A stiff cuff half-surrounds the wearer's right thigh and passes 200 N, forward or back, to an exoskeleton's leg link. It is carried on the thigh's outer side by a metal saddle that touches a cone of 92 mm radius, widening upward by 3.5°. The datum is the saddle's middle; angles run round the cone, forward positive. Six 4 mm rivets join the saddle at ±40°, at heights −21, 0 and 21 mm. The saddle's four M4 button screws, at ±13 mm and ±18 mm, have heads that must be reached from inside. Two 38 mm straps, at heights 52 and −42 mm, close the cuff: their loops rivet on at 69°, their ends at −100°. A soft pad clings inside to tape riveted at −86° and 52°. The thigh enters from the inner side. Two a year.

At two a year a mould is out of the question, but a cone unrolls flat. The shell is cut from 5 mm ABS sheet, hot-formed over a simple former and then drilled, so that the holes land true on the curve.

It wraps from −108° to 92°. The 160° left open gives a mouth of about 171 mm for the thigh, and both strap fixings still lie on the shell. Height is 146 mm at the middle, with the lower edge waved and the corners rounded to about 20 mm so that they do not dig in.

The thigh pushes through the cone's centre, so one row of three saddle rivets pulls while the other row is pressed: 200 / (2 × sin 40°) = 156 N a row, or 52 N a rivet, which 5 mm of ABS holds easily.

Four 11 mm holes let the saddle's screw heads and the key through, so the saddle seats metal on metal. Fourteen further rivet holes take the loops, strap ends and pad tapes.

CAD program (build123d, mm):

```python
"""Right thigh shell."""

import math
from functools import cache
from build123d import *

RIVET_HOLE = 4.2
SENSOR_RAIL_Y = 18
SADDLE_TURN = 40
SADDLE_KEY_HOLE = 11
SADDLE_SCREWS = [(x, y) for x in (-13, 13) for y in (-SENSOR_RAIL_Y, SENSOR_RAIL_Y)]
SADDLE_RIVETS = [(way * SADDLE_TURN, z) for way in (-1, 1) for z in (-21, 0, 21)]
SHELL_T = 5
SHELL_CORNER = 20
THIGH_FORM = (92, 3.5, 108, 52, 58)  # oval, as the thighs meet: after 108 degrees each way a radius of 52 turns through 58 degrees, and a flat arc closes it
THIGH_SHELL = [(-108, -68, 80), (-78, -72, 80), (0, -62, 84), (63, -76, 80), (92, -74, 80)]
THIGH_STRAPS, THIGH_STRAP_W = (52, -42), 38
THIGH_RIVETS = {"rear": (-86, (68, 38, 8, -18, -36, -54)), "front": (52, (30, 0))}  # each row: degrees, and heights
THIGH_TURNS = dict(loop=69, fold=190, hem=244, rivets=260, end=268)
X, Y, Z = Vector(1, 0, 0), Vector(0, 1, 0), Vector(0, 0, 1)


def between(x0, x1, y0, y1, radius=0, mode=Mode.ADD):
    """A rectangle by its edges."""
    with Locations(((x0 + x1) / 2, (y0 + y1) / 2)):
        if radius:
            RectangleRounded(x1 - x0, y1 - y0, radius, mode=mode)
        else:
            Rectangle(x1 - x0, y1 - y0, mode=mode)


def form_axis(form):
    radius, taper, *_ = form
    return Axis((-radius, 0, 0), Z.rotate(Axis.Y, -taper))


def about(axis, degrees):
    return Pos(axis.position) * Location((0, 0, 0), axis.direction, degrees) * Pos(-axis.position)


@cache
def oval_arcs(form):
    """The four tangent cones of an oval form, which share their apex: first and last turn, radius, axis, and degrees about that axis.
    The three inner ones share the rest of the 360 degrees by their lengths."""
    radius, taper, wrap, tight, tight_turn = form
    apex, move = -Z * radius / math.tan(math.radians(taper)), about(form_axis(form), wrap)
    centre = (move * Pos(-tight, 0, 0)).position
    edge = Plane(about(Axis(centre, centre - apex), tight_turn) * move)
    flat = edge.origin.Y / edge.x_dir.Y
    flat_turn = 2 * math.degrees(math.asin(edge.origin.Y * math.hypot(flat, apex.Z) / flat / -apex.Z))
    corner = wrap + (360 - 2 * wrap) * tight * tight_turn / (2 * tight * tight_turn + flat * flat_turn)
    arcs = [(wrap, corner, tight, centre, tight_turn), (corner, 360 - corner, flat, edge.origin - edge.x_dir * flat, flat_turn), (360 - corner, 360 - wrap, tight, Vector(centre.X, -centre.Y, centre.Z), tight_turn)]
    return [(-wrap, wrap, radius, form_axis(form), 2 * wrap)] + [(first, last, r, Axis(middle, middle - apex), degrees) for first, last, r, middle, degrees in arcs]


def stretches(form, start, end):
    """The way round a form from start to end, cone by cone."""
    if len(form) == 2:
        return [(start, end, form[0], form_axis(form), end - start)]
    spans = [(max(first + lap, start), min(last + lap, end), radius, axis, degrees / (last - first)) for lap in (-360, 0, 360) for first, last, radius, axis, degrees in oval_arcs(form)]
    return [(first, last, radius, axis, rate * (last - first)) for first, last, radius, axis, rate in spans if last > first]


def round_form(form, turn):
    """The move that carries the form's middle line round by turn."""
    move = Location()
    for *_, axis, degrees in stretches(form, 0, turn % 360):
        move = about(axis, degrees) * move
    return move


def on_form(form, turn, z, out=0):
    """A plane that touches the form: its normal points out and its x runs forward round the form."""
    return Plane(round_form(form, turn) * Plane((out, 0, z), Y, X).location)


def edges_at(form, rows, corner, turn):
    (a, low0, high0), (b, low1, high1) = next((pair for pair in zip(rows, rows[1:]) if turn <= pair[1][0]), rows[-2:])
    blend = (1 - math.cos(math.pi * (turn - a) / (b - a))) / 2
    from_end = math.radians(min(turn - rows[0][0], rows[-1][0] - turn)) * form[0]
    rounding = corner - math.sqrt(corner**2 - max(0.85 * corner - from_end, 0) ** 2)
    return low0 + (low1 - low0) * blend + rounding, high0 + (high1 - high0) * blend - rounding


def wrapped(form, rows, outer, thickness, corner, holes=()):
    """A sheet that lies round a form, with its outer face at outer. holes: (diameter, places)."""  # a pad is cut flat and takes this shape in its shell
    first, last, axis = rows[0][0], rows[-1][0], form_axis(form)
    near = [math.degrees(corner * share / form[0]) for share in (-0.05, 0, 0.1, 0.25, 0.45, 0.7, 1)]
    count = math.ceil(math.radians(last - first - 2 * near[-1]) * form[0] / 11)
    turns = [first + a for a in near] + [first + near[-1] + (last - first - 2 * near[-1]) * k / count for k in range(1, count)] + [last - a for a in near[::-1]]
    with BuildPart() as sheet:
        for start, _, _, cone_axis, degrees in stretches(form, first, last):
            with BuildSketch(Plane(round_form(form, start) * Plane.XZ.location)):
                between(outer - thickness, outer, min(row[1] for row in rows) - 5, max(row[2] for row in rows) + 5)
            revolve(axis=cone_axis, revolution_arc=degrees)
        for edge, way in ((0, -1), (1, 1)):
            rails = [Edge.make_spline([(round_form(form, turn) * Pos(out, 0, edges_at(form, rows, corner, turn)[edge])).position for turn in turns], parameters=turns) for out in (outer - thickness - 5, outer + 5)]
            extrude(Face.make_surface_from_curves(*rails), amount=60, dir=axis.direction * way, mode=Mode.SUBTRACT)
        for d, places in holes:
            with Locations(*[on_form(form, *place, outer - thickness / 2) for place in places]):
                Cylinder(d / 2, 2 * thickness, mode=Mode.SUBTRACT)
    return sheet.part


def row_places(*rows):
    return [(turn, z) for turn, heights in rows for z in heights]


def strap_rivets(turn, z, width):
    return [(turn, z + way * width / 4) for way in (-1, 1)]


def cuff_holes(form, straps, width, turns, rows):
    fixings = [place for z in straps for place in [(turns["loop"], z), *strap_rivets(turns["rivets"] - 360, z, width)]]
    return [(RIVET_HOLE, row_places(*rows.values()) + fixings + SADDLE_RIVETS), (SADDLE_KEY_HOLE, [(math.degrees(math.asin(y / (form[0] - SHELL_T / 2))), z) for y, z in SADDLE_SCREWS])]


THIGH_SHELL_SHEET = (THIGH_FORM, THIGH_SHELL, 0, SHELL_T, SHELL_CORNER, cuff_holes(THIGH_FORM, THIGH_STRAPS, THIGH_STRAP_W, THIGH_TURNS, THIGH_RIVETS))

result = wrapped(*THIGH_SHELL_SHEET)
```
